- The tilting hand of a robot: it holds the reducers for its last two axes at right angles, and the mitre gears between them.
- Datum: wrist centre; bend axis along Y, tool axis along X.
- Two equal reducers: flange Ø147, body Ø115 and 32.5 deep, twelve M5 on Ø132. One seats at Y = 74 and faces +Y, the other at X = 127 and faces +X.
- Far side: ball bearing Ø72 x 9 with its outer face at Y = -88, and a shaft seal Ø68 x 8 behind it.
- Mitre gears reach 40 from the centre along both axes, and run in oil.
- The fork leaves Y = -92 to 99 free, and its crotch lies at X = -122. Above and below it slopes back, from X = -123 at Z = ±45 to X = -157 at Z = ±92, where the fork ends. The hand tilts 119° either way.
- Zeroing: at no tilt a pin Ø8 drops through the fork, at X = -62 and Z = -66, into the housing's far side. At the tool axis's zero a blade 4 wide slides into two notches underneath, one in the nose's end face and one in the tool flange.
- Peak torque: 395 N m at each reducer.
- 1,200 a year.

Both reducers share one gear room, so the housing is two drums that cross: a hub along the bend axis and a nose of radius 84 along the tool axis. One core forms the hollow. It is sand-cast in A356, heat-treated to T6 and then bored, as the two seats must stand square to each other for the mitre gears.

Each reducer sinks into a counterbore, with a pilot bore under it. The nose wall is 13 thick, and 9.5 round the flange, or 8 under the groove that runs round the outside there. Between the counterbore at Y = 74 and the corner of the gear room in the nose, 8 is left too: that corner of the core lies at X = 82 and Y = 71, as at X = 76 it would leave only 3.4. Twelve M5 carry 395 / (0.066 × 12) = 500 N each, which friction holds.

On the far side the housing slims to a neck of radius 46 to 48 round the small bearing. The hub's radius of 103 clears the crotch by 19. At 119° of tilt the nose comes nearer: it passes the edge where the crotch begins to slope back by only 1.8. Both surfaces are as cast and vary from piece to piece, so this gap must be measured on every wrist before it is driven that far. Two M12 threads underneath serve to fill and drain the oil.

CAD program (build123d, mm):

```python
"""Swing housing."""

from functools import cache
from math import acos, cos, radians, sin, tan
from typing import NamedTuple
from build123d import *

TIGHT = 0.01
FREE = 0.02  # more play for a pilot whose seat is too large for the boring head, and is milled
SEAM = (3, 1.5)  # width and depth of a cast seam
RAMP_ANGLE = 20  # of the lead-in that an O-ring passes, to ISO 3601-2
ZERO_PIN = 8
ZERO_DEPTH = 12
ZERO_BLADE = 4
NOTCH_DEPTH = 2
PITCH = {3: 0.5, 4: 0.7, 5: 0.8, 6: 1, 8: 1.25, 10: 1.5, 12: 1.75, 16: 2, 20: 2.5}
TAP_DRILL = {3: 2.5, 4: 3.3, 5: 4.2, 6: 5, 8: 6.8, 10: 8.5, 12: 10.2, 16: 14, 20: 17.5}


class Holes(NamedTuple):
    """Holes in a face whose Z points out of the metal."""
    face: Plane
    spots: list
    d: float
    depth: float
    kind: str = "through"  # through, blind, tapped, tapped through, reamed
    sink: tuple = ()  # counterbore: diameter, depth
    cone: float = 0  # countersink of 90 degrees: diameter
    drilled: float = 0  # depth of an oil way that goes on behind a thread


class Slots(NamedTuple):
    """Slots along the X of a face whose Z points out of the metal. Each runs between the centres of its round ends."""
    face: Plane
    start: float
    end: float
    width: float
    depth: float
    spots: list = [(0, 0)]


class Seat(NamedTuple):
    """A stepped bore in a face whose Z points out of the metal."""
    face: Plane
    steps: list  # diameter, depth
    lead: float = 1  # chamfer at the mouth
    ramp: float = 0  # depth of a lead-in for an O-ring, in place of that chamfer


class StrainWave(NamedTuple):
    """Hollow strain wave unit. Its flange seats on z = 0, and its output face looks up."""
    flange: float
    thick: float
    body: float
    depth: float
    high: float
    output: float
    bore: float
    input_end: float
    input_z: float
    case_screws: tuple
    output_screws: tuple
    input_screws: tuple


def facing(way, x=0, y=0, z=0):
    """The face through a point that looks along an axis."""
    axis = Vector(*[float(way[0] + "1") * (way[1] == name) for name in "XYZ"])
    return Plane((x, y, z), (0, 1, 0) if way[1] == "X" else (1, 0, 0), axis)


def polar(radius, angle):
    return radius * cos(radians(angle)), radius * sin(radians(angle))


def ring(circle, count, start=0):
    return [polar(circle / 2, start + k * 360 / count) for k in range(count)]


HAND_UNIT = StrainWave(147, 11, 115, 32.5, 25, 97, 36, 54, -39.5, (132, 12, 5), (72, 12, 5), (45, 6, 4))
OIL_PLUG = 12
NEAR_IN = 99
HAND_OIL = [(103, -2), (103, 22)]
A5_ZERO = (-62, -66)
SWING = [(46, -88), (48, -28), (103, -25, 4), (103, 35), (99, 36), (99, 59), (88, 60), (88, 96)]  # radius, y
HAND_R, HAND_END, SWING_WALL, HAND_SEAM_X = 84, 152, 13, 137
A5_SEAT_Y, A6_SEAT_X = NEAR_IN - HAND_UNIT.high, HAND_END - HAND_UNIT.high
HAND_SEAL = (55, 68, 8)
BEARINGS = {"6005": (25, 47, 12), "6007": (35, 62, 14), "6205": (25, 52, 15), "6802": (15, 24, 5), "6805": (25, 37, 7), "6811": (55, 72, 9), "63804": (20, 32, 10)}


def corners(points):
    """The lines and arcs round an outline of (x, y) or (x, y, corner radius): for each corner its start, middle and end."""
    result = []
    for k, p in enumerate(points):
        here = Vector(*p[:2])
        if len(p) == 2:
            result.append((here, here, here))
            continue
        back, ahead = [(Vector(*points[(k + s) % len(points)][:2]) - here).normalized() for s in (-1, 1)]
        half = acos(back.dot(ahead)) / 2
        reach = p[2] / tan(half)
        result.append((here + back * reach, here + (back + ahead).normalized() * (p[2] / sin(half) - p[2]), here + ahead * reach))
    return result


def outline(points, on=Plane.XY):
    edges, spots = [], [[on.from_local_coords(p) for p in corner] for corner in corners(points)]
    for (start, middle, end), following in zip(spots, spots[1:] + spots[:1]):
        if (end - start).length > 1e-6:
            edges.append(Edge.make_three_point_arc(start, middle, end))
        if (following[0] - end).length > 1e-6:
            edges.append(Edge.make_line(end, following[0]))
    return Face(Wire(edges))


def oblong(x0, x1, y0, y1, r=0):
    return [(x, y, r)[:3 if r else 2] for x, y in ((x0, y0), (x1, y0), (x1, y1), (x0, y1))]


def stadium(x0, x1, r):
    return oblong(x0 - r, x1 + r, -r, r, r)


def pad(points, on, length, mode=Mode.ADD):
    extrude(outline(points, on), amount=length, dir=on.z_dir, mode=mode)


def spin(profile, on=Plane.XY, mode=Mode.ADD):
    """Revolves an outline of (radius, height) about the Z of a face."""
    revolve(outline(profile, Plane(on.origin, on.x_dir, -on.y_dir)), Axis(on.origin, on.z_dir), mode=mode)


def post(on, r, length, mode=Mode.ADD, taper=0, bore=0):
    spin([(bore, 0), (r, 0), (r - taper * abs(length), length), (bore, length)], on, mode)


def moved(face, x=0, y=0, z=0):
    return Plane(face.from_local_coords((x, y, z)), face.x_dir, face.z_dir)


def swung(face, angle):
    """The face, turned about its own Z."""
    return Plane(face.origin, face.from_local_coords(polar(1, angle)) - face.origin, face.z_dir)


def seam(on, r, z):
    spin([(r - SEAM[1], z), (r + SEAM[1], z - SEAM[0]), (r + SEAM[1], z + SEAM[0])], on, Mode.SUBTRACT)


def slot(*groups):
    for slots in groups:
        for spot in slots.spots:
            pad(stadium(slots.start, slots.end, slots.width / 2), moved(slots.face, *spot), -slots.depth, Mode.SUBTRACT)


def drill(*groups):
    tools = []
    for holes in groups:
        r, top = holes.d / 2, 0
        profile = [(0, 0)]
        if holes.sink:
            top = -holes.sink[1]
            profile += [(holes.sink[0] / 2, 0), (holes.sink[0] / 2, top)]
        profile += [(holes.cone / 2, top), (r, top + r - holes.cone / 2)] if holes.cone else [(r, top)]
        profile.append((r, -holes.depth))
        if holes.kind in ("tapped", "reamed"):
            core = TAP_DRILL[holes.d] / 2 if holes.kind == "tapped" else r - 0.1
            profile += [(core, -holes.depth), (core, -drilled_depth(holes))]
        profile.append((0, profile[-1][1]))
        tool = Solid.revolve(outline(profile, Plane.XZ), 360, Axis.Z)
        tools += [moved(holes.face, *spot).location * tool for spot in holes.spots]
    if tools:
        add(tools, mode=Mode.SUBTRACT)


def drilled_depth(holes):
    return holes.drilled or holes.depth + {"tapped": 2.5 * PITCH.get(holes.d, 0), "reamed": 1}.get(holes.kind, 0)


def bore(*seats):
    for seat in seats:
        r, lead = seat.steps[0][0] / 2, seat.ramp * tan(radians(RAMP_ANGLE)) or seat.lead
        profile, top = [(0, 0), *[(r + lead, 0)] * bool(lead)], -(seat.ramp or lead)
        for d, depth in seat.steps:
            profile += [(d / 2, top), (d / 2, -depth)]
            top = -depth
        spin(profile + [(0, top)], seat.face, Mode.SUBTRACT)


def tapped(face, screws, depth, start=0, kind="tapped"):
    return Holes(face, ring(*screws[:2], start), screws[2], depth, kind)


def zero_hole(face, spot=(0, 0), through=0, depth=ZERO_DEPTH):
    return Holes(face, [spot], ZERO_PIN, through or depth, "reamed through" if through else "reamed")


def zero_notch(face, inner, outer, depth=NOTCH_DEPTH):
    """For the zeroing blade: on the underside, in a face whose X points along the bend axis and whose Y points up."""
    return Slots(swung(face, -90), inner, outer, ZERO_BLADE, depth)


ALONG = facing("+X")
A5_SEAT, A6_SEAT = facing("+Y", y=A5_SEAT_Y), facing("+X", A6_SEAT_X)
SWING_SEATS = {
    "A5 unit": Seat(facing("+Y", y=SWING[-1][1]), [(HAND_UNIT.flange + 2, SWING[-1][1] - A5_SEAT_Y), (HAND_UNIT.body + FREE, SWING[-1][1] - 46)]),
    "A6 unit": Seat(facing("+X", HAND_END), [(HAND_UNIT.flange + 2, HAND_UNIT.high), (HAND_UNIT.body + FREE, HAND_END - 92)]),
    "bearing": Seat(facing("-Y", y=SWING[0][1]), [(BEARINGS["6811"][1] - TIGHT, BEARINGS["6811"][2]), (HAND_SEAL[1], BEARINGS["6811"][2] + HAND_SEAL[2] + 1)], 0.5)}
SWING_HOLES = {
    "A5 unit": tapped(A5_SEAT, HAND_UNIT.case_screws, 11),
    "A6 unit": tapped(A6_SEAT, HAND_UNIT.case_screws, 11),
    **{f"oil {k}": Holes(facing("-Z", 0, y, -r), [(0, 0)], OIL_PLUG, SWING_WALL + 3, "tapped through") for k, (r, y) in enumerate(HAND_OIL, 1)},
    "A5 zero": zero_hole(facing("-Y", y=SWING[1][1]), A5_ZERO, depth=9)}
HAND_NOTCH = zero_notch(facing("+X", HAND_END), HAND_UNIT.flange / 2 - 2, HAND_R + 3)


@cache
def swing_outside():
    with BuildPart() as body:
        spin([(0, SWING[0][1]), *SWING, (0, SWING[-1][1])], facing("+Y"))
        spin([(0, -HAND_R + 10), (HAND_R, -HAND_R + 10, HAND_R - 10), (HAND_R, HAND_END), (0, HAND_END)], ALONG)
        seam(ALONG, HAND_R, HAND_SEAM_X)
    return body.part


@cache
def swing_room():
    core = HAND_UNIT.body / 2 - 3
    with BuildPart() as room:
        spin([(0, SWING[0][1]), (31, SWING[0][1]), (32, -14), (88, -14, 8), (89, 46, 8), (core, 54), (core, SWING[-1][1]), (0, SWING[-1][1])], facing("+Y"))
        with BuildPart():
            inner = HAND_R - SWING_WALL
            spin([(0, 10 - inner), (inner, 10 - inner, inner - 10), (inner, 98, 6), (core, 106), (core, HAND_END), (0, HAND_END)], ALONG)
            pad(oblong(-100, 82, 50, 100), Plane.XY.offset(-100), 200, Mode.SUBTRACT)  # leaves 8 of metal beside the A5 unit's counterbore
            post(SWING_SEATS["bearing"].face, HAND_SEAL[1] / 2 + 8, -23, Mode.SUBTRACT)
    return room.part


with BuildPart() as housing:
    add(swing_outside())
    add(swing_room(), mode=Mode.SUBTRACT)
    bore(*SWING_SEATS.values())
    drill(*SWING_HOLES.values())
    slot(HAND_NOTCH)

result = housing.part
```
